The battery door at the back of a robot's skirt is held by four M4 screws, two down each side. The skirt is formed ABS, 3 mm thick, too thin to hold a thread. Design what the screws go into: one piece for each side, 400 a year.

Take the middle between the two screws of one side as datum. The screws are 70 above and 70 below it and reach 4.5 mm behind the skirt's inner face. That face is hollow across, with a radius of about 312, and straight up and down. The doorway's edge is about 8 to the side, and a pack 160 wide must slide through the 220 mm doorway. A chassis plate lies 90 below the datum.

The door weighs about 100 g and comes off whenever the battery does. No fastener may show outside beyond the four screws.

The skirt is ABS, so a strip of ABS can be bonded to it and nothing shows outside. I mill it from 4 mm sheet, 18 × 166 mm, with 4 mm corners; a laser would melt the edges and holes, and ABS gives off poisonous fumes when it burns.

It can stay flat. Across 18 mm, the 312 mm radius leaves only 9² / (2 × 312) = 0.13 mm in the middle, which the adhesive fills.

Repeated opening would wear threads in plastic, so two 5 mm holes, 140 mm apart, take M4 brass inserts 4 mm long. The width leaves 6.5 mm of plastic beside each hole. The length puts 13 mm beyond each hole's centre and ends about 7 mm above the chassis plate. The strip reaches only a couple of millimetres into the doorway, so the pack passes freely.

CAD program (build123d, mm):

```python
"""Door strip."""

from build123d import *

DOOR_SCREWS = (244, 140)
DOOR_STRIP = (18, 166, 4)


def drill(places, d, depth, mode=Mode.SUBTRACT):
    """Round holes down the -z of each place."""
    add([place * Solid.make_cylinder(d / 2, depth, Plane.XY.offset(-depth)) for place in places], mode=mode)


with BuildPart() as strip:
    with BuildSketch():
        RectangleRounded(*DOOR_STRIP[:2], 4)
    extrude(amount=DOOR_STRIP[2])
    drill([Pos(0, k * DOOR_SCREWS[1] / 2, DOOR_STRIP[2]) for k in (-1, 1)], 5, DOOR_STRIP[2])  # for M4 inserts

result = strip.part
```
